This is the body of an air gripper, on which two opposed jaws slide. Datum: the centre of its front face; depths run back from there.

- Jaw tongues: 50 mm long, neck 15.9 mm wide, foot 21.4 mm wide and 2.55 to 5.3 mm deep. Inner ends travel from 50 to 10 mm off centre.
- Gears: a pinion on a central 4 mm axle, between two racks. They lie 5.45 to 10.95 mm deep, with backs 7.9 mm off the centreline, and reach 63 mm out. Each rack's screw is driven from behind with the jaws open, 57 mm out and 4.2 mm off the centreline: at (57, 4.2) and (−57, −4.2).
- Centre block: M2.5 screws from behind at (4.6, 10.6) and (−4.6, −10.6), 2.5 mm dowels on the other diagonal.
- Wrist mount: a cradle 28.3 mm wide, its floor 24 mm deep; two sleeved M4 screws in one side, 44 mm apart and 17.5 mm deep. The cradle covers that side to 34 mm off centre.
- Switches: drop-in cylinder switches in standard T-slots, one toward each end of the M4 screws' side. They read magnets in the tongues, 6 mm off the centreline: one is 54 mm out with its jaw shut, the other 70 mm out with its jaw open.

A stalled finger tips each jaw with 8 N m. Quantity: 200 a year.

Sliding wear and exact gear centres call for 7075-T6, milled from bar and hard anodised. The press fits and threads are plugged, so that they keep their cut size.

The T-slot is 16 mm wide at the neck and 22 mm inside. Its 2.5 mm lips leave the tongue 0.1 mm of play in height, before coating. The jaws are coated too, and half of each coat grows outward on four faces: 50 µm would take all of that play, 25 µm leaves 0.05 mm. The drawings of the body and the jaws must therefore both limit the coat to 25 µm.

At 155 mm long, the body still holds 27.5 mm of an open jaw's tongue. The 8 N m tips the jaw over the body's end. If only the inner 10 mm of each lip works, the lever is 22.5 mm, and the lips are pulled with 8 / 0.0225 = 360 N. Each root then sees about 51 MPa, far below the alloy's strength.

Below the slot, a pocket 16 mm wide and 11 mm deep guides the racks along its walls. It ends 0.2 mm beyond them, which times them at assembly. The 13 mm floor left under it grips the axle. Two 6 mm holes through that floor reach the rack screws, and four wells in the lips hold grease.

The part in CadQuery (millimetres):

```python
"""Housing. The origin is the centre of its back face; the front face, the brief's datum, is at z = 24."""

import math
import cadquery as cq

STROKE = 40  # of each jaw
LEAD = 0.3  # lead-in chamfers
TAP_DRILL = {2.5: 2.05, 3: 2.5, 4: 3.3, 5: 4.2}
CLEAR = {2.5: 2.9, 3: 3.4, 4: 4.5, 5: 5.5}
COUNTERBORE = {2.5: 4.8, 3: 6.2, 4: 9.5, 5: 12.5}  # M4 and M5 for a sleeve's collar
SEAT_D = 6
SEAT_DEPTH = 2.5
MOUNT_THREAD, MOUNT_DRILL = 11, 13  # depths of the blind M4 holes
HOUSING_L, HOUSING_W, HOUSING_H = 155, 28, 24
NECK_W, LIP_T, TEE_W, TEE_DEPTH = 16, 2.5, 22, 5.5  # T-slot
POCKET_DEPTH, POCKET_R = 11, 3.5  # its walls and floor guide the racks
GREASE_D, GREASE_X, GREASE_Y = 2, 42, 9.8  # wells through the lips, which grease both their faces; refilled with the jaws open
MOUNT_X, MOUNT_Z = 22, 6.5  # M4 in the -Y side; Z from the back face
NOTCH_X, NOTCH_W, NOTCH_L, NOTCH_DEPTH = 51, 3, 9, 4
DIMPLE_D, DIMPLE_Z, DIMPLE_DEPTH = 6, 5.5, 1  # a round seat in each notch
END_SLOT_D, END_SLOT_W, END_SLOT_DEPTH, END_SLOT_Z = 20, 5, 2.5, 12
SWITCH_MOUTH, SWITCH_W, SWITCH_LIP, SWITCH_DEPTH = 5.2, 6.5, 1.5, 4.4  # standard T-slots in the -Y side, for drop-in cylinder switches
SWITCH_X, SWITCH_RUN, SWITCH_Z, SWITCH_ENTRY_D = 55, 35, 13.5, 7  # both run outward from the cradle's end
AXLE_HOLE = 3.98
BLOCK_SCREW_X, BLOCK_SCREW_Y, BLOCK_SCREW_Z = 4.6, 10.6, 9  # screws on one diagonal of the centre block, dowels on the other
DOWEL_IN = 8.5
DOWEL_DRILL = 2.35
DOWEL_TIGHT = 2.48
DOWEL_ROOM = 0.8
SCREW_ACCESS_D = 6
EDGE = 0.4
RACK_SCREW_X, RACK_SCREW_Y = 7, 4.2
BLOCK_T = 14
CAP_T = 3
JAW_X = BLOCK_T / 2 + CAP_T + STROKE  # the open jaw's inner end
FOOT_L = 12
TIMING_GAP = 0.2  # the pocket's ends time the racks at assembly, and stand this far off them in use
FOOT_X = JAW_X + RACK_SCREW_X
POCKET_L = 2 * (FOOT_X + TIMING_GAP) + FOOT_L
CENTRED_UP = (True, True, False)
BLOCK_SCREWS = [(k * BLOCK_SCREW_X, k * BLOCK_SCREW_Y) for k in (-1, 1)]
BLOCK_DOWELS = [(-x, y) for x, y in BLOCK_SCREWS]
GREASE_WELLS = [(x * GREASE_X, y * GREASE_Y) for x in (-1, 1) for y in (-1, 1)]
MOUNT_SCREWS = [-MOUNT_X, MOUNT_X]
SLEEVED_M4 = [(SEAT_D, SEAT_DEPTH), (4, MOUNT_THREAD), (TAP_DRILL[4], MOUNT_DRILL)]


def turned(*profile):
    """A solid of revolution about z from (radius, z) corners."""
    return cq.Workplane("XZ").polyline(profile).close().revolve(360, (0, 0), (0, 1)).val()


def stepped_hole(*steps):
    """The room of a hole that runs down from z = 0 in steps of (diameter, depth), with its lead-in."""
    top = -LEAD
    profile = [(0, 0), (steps[0][0] / 2 + LEAD, 0)]
    for diameter, depth in steps:
        profile += [(diameter / 2, top), (diameter / 2, -depth)]
        top = -depth
    return turned(*profile, (0, top))


def drilled_hole(d, depth, point):
    return turned((0, 0), (d / 2, 0), (d / 2, -depth), (0, -depth - d / 2 / math.tan(math.radians(point / 2))))


back = cq.Workplane("XY")
front = cq.Workplane("XY", origin=(0, 0, HOUSING_H))
tee_floor = cq.Workplane("XY", origin=(0, 0, HOUSING_H - TEE_DEPTH))
pocket_floor = cq.Workplane("XY", origin=(0, 0, HOUSING_H - POCKET_DEPTH))
switch_side = cq.Workplane("XZ", origin=(0, -HOUSING_W / 2, 0))
notch_side = cq.Workplane("ZX", origin=(0, HOUSING_W / 2, 0))

housing = back.box(HOUSING_L, HOUSING_W, HOUSING_H, centered=CENTRED_UP).edges("|Z").chamfer(EDGE)
housing = (
    housing.cut(tee_floor.box(HOUSING_L, NECK_W, TEE_DEPTH, centered=CENTRED_UP))
    .cut(tee_floor.box(HOUSING_L, TEE_W, TEE_DEPTH - LIP_T, centered=CENTRED_UP))
    .cut(
        pocket_floor.box(POCKET_L, NECK_W, POCKET_DEPTH - TEE_DEPTH, centered=CENTRED_UP)
        .edges("|Z")
        .fillet(POCKET_R)
    )
)
housing = (
    housing.cut(back.circle(AXLE_HOLE / 2).extrude(HOUSING_H))
    .cut(back.pushPoints(BLOCK_SCREWS).circle(CLEAR[2.5] / 2).extrude(HOUSING_H))
    .cut(back.pushPoints(BLOCK_SCREWS).circle(COUNTERBORE[2.5] / 2).extrude(BLOCK_SCREW_Z))
)
dowel_hole = stepped_hole((DOWEL_TIGHT, DOWEL_IN), (DOWEL_DRILL, DOWEL_IN + DOWEL_ROOM))
housing = housing.cut(front.pushPoints(BLOCK_DOWELS).eachpoint(lambda loc: dowel_hole.moved(loc), True))
housing = housing.cut(front.pushPoints(GREASE_WELLS).circle(GREASE_D / 2).extrude(-LIP_T))
# The racks' shoulder screws go into the open jaws through the back
housing = housing.cut(
    back.pushPoints([(FOOT_X, RACK_SCREW_Y), (-FOOT_X, -RACK_SCREW_Y)])
    .circle(SCREW_ACCESS_D / 2)
    .extrude(HOUSING_H)
)
mount_hole = stepped_hole(*SLEEVED_M4)
housing = housing.cut(
    switch_side.pushPoints([(x, MOUNT_Z) for x in MOUNT_SCREWS]).eachpoint(lambda loc: mount_hole.moved(loc), True)
)

switches = [(-SWITCH_X, SWITCH_Z), (SWITCH_X, SWITCH_Z)]
switch_entries = [(x * (SWITCH_X - SWITCH_RUN / 2), SWITCH_Z) for x in (-1, 1)]
housing = (
    housing.cut(
        switch_side.pushPoints(switches).slot2D(SWITCH_RUN + SWITCH_MOUTH, SWITCH_MOUTH).extrude(-SWITCH_LIP)
    )
    .cut(
        switch_side.workplane(offset=-SWITCH_LIP)
        .pushPoints(switches)
        .slot2D(SWITCH_RUN + SWITCH_W, SWITCH_W)
        .extrude(SWITCH_LIP - SWITCH_DEPTH)
    )
    .cut(switch_side.pushPoints(switch_entries).circle(SWITCH_ENTRY_D / 2).extrude(-SWITCH_DEPTH))
)

housing = housing.cut(
    back.pushPoints([(-NOTCH_X, HOUSING_W / 2), (NOTCH_X, HOUSING_W / 2)])
    .slot2D(2 * NOTCH_DEPTH, NOTCH_W, 90)
    .extrude(NOTCH_L)
)
dimple = drilled_hole(DIMPLE_D, DIMPLE_DEPTH, point=118)
housing = housing.cut(
    notch_side.pushPoints([(DIMPLE_Z, x * NOTCH_X) for x in (-1, 1)]).eachpoint(lambda loc: dimple.moved(loc), True)
)
end_slot_x = HOUSING_L / 2 + END_SLOT_D / 2 - END_SLOT_DEPTH
housing = housing.cut(
    cq.Workplane("XY", origin=(0, 0, END_SLOT_Z - END_SLOT_W / 2))
    .pushPoints([(-end_slot_x, 0), (end_slot_x, 0)])
    .circle(END_SLOT_D / 2)
    .extrude(END_SLOT_W)
)

result = housing
```
